A thin metal bulkhead closes each end of a rover's hull, but stops up to 5 mm short of the hull's walls. This part shuts the gap all round against dust and splashing water, from 0 to 35 °C.

Take the hull's floor as zero. The space is 293.9 mm wide and 91.4 mm high, with 4 mm inside radii at its corners. Above that, a slot 244 mm wide runs up between two 3 mm flanges to the underside of a box at 94.5 mm. The part must press on floor, walls, flanges and box.

It sits on the bulkhead's flat outer face, which reaches 142 mm to each side of the middle and from 1 mm to at least 88 mm in height. Along the hull there is 8 mm of free depth in front of that face, but only 6.5 mm at the middle of one bulkhead, just under the box, where the flange of a cable grommet hangs 2.5 mm down. It is fitted once and carries no load. Yearly need: four.

The seal has to press outward on its edge, not on its face, so I cut a flat foam frame oversize and let the hull squeeze it. Laser cutting suits a soft flat part with no tool to pay for.

The frame is 1.5 mm larger than the space on every side: 296.9 mm wide and 94.4 mm high, with corners of 5.5 mm radius to follow the hull's bends. A step on top, 247 mm wide, fills the slot between the flanges and stands 1.5 mm proud of the box's underside.

Inside, the frame is open to 277.9 × 75.4 mm. That leaves 3 mm of foam on the bulkhead's face at the sides and more at floor and top, enough to glue it down. The foam is 6 mm thick, so the free edge that spans the 5 mm side gap is about as thick as it is long and should not fold over when the bulkhead slides in.

CAD program (CadQuery, mm):

```python
"""Bulkhead seal. A foam frame on the bulkhead's face, cut oversize to press on the hull and the box; y is up from the hull's floor."""

import cadquery as cq

THICK, THICK_R = 3.04, 4
HULL_X = 150
HULL_Z = 61.5
BOX_Z = 159
HULL_FLANGE_X = 122
BULKHEAD_SEAL_T = 6
BULKHEAD_SEAL_W = 8
BULKHEAD_SQUEEZE = 1.5
FLOOR_Z = HULL_Z + THICK

over, wide, high = BULKHEAD_SQUEEZE, 2 * (HULL_X - THICK), BOX_Z - THICK - FLOOR_Z

seal = (
    cq.Workplane("XY", origin=(0, high / 2, 0))
    .rect(wide + 2 * over, high + 2 * over)
    .extrude(BULKHEAD_SEAL_T)
    .edges("|Z")
    .fillet(THICK_R + over)
)
opening = (
    cq.Workplane("XY", origin=(0, high / 2, 0))
    .rect(wide - 2 * BULKHEAD_SEAL_W, high - 2 * BULKHEAD_SEAL_W)
    .extrude(BULKHEAD_SEAL_T)
    .edges("|Z")
    .fillet(THICK_R)
)
flange = cq.Workplane("XY", origin=(0, high, 0)).box(
    2 * (HULL_FLANGE_X + over), THICK + over, BULKHEAD_SEAL_T, centered=(True, False, False)
)

result = seal.cut(opening).union(flange)
```
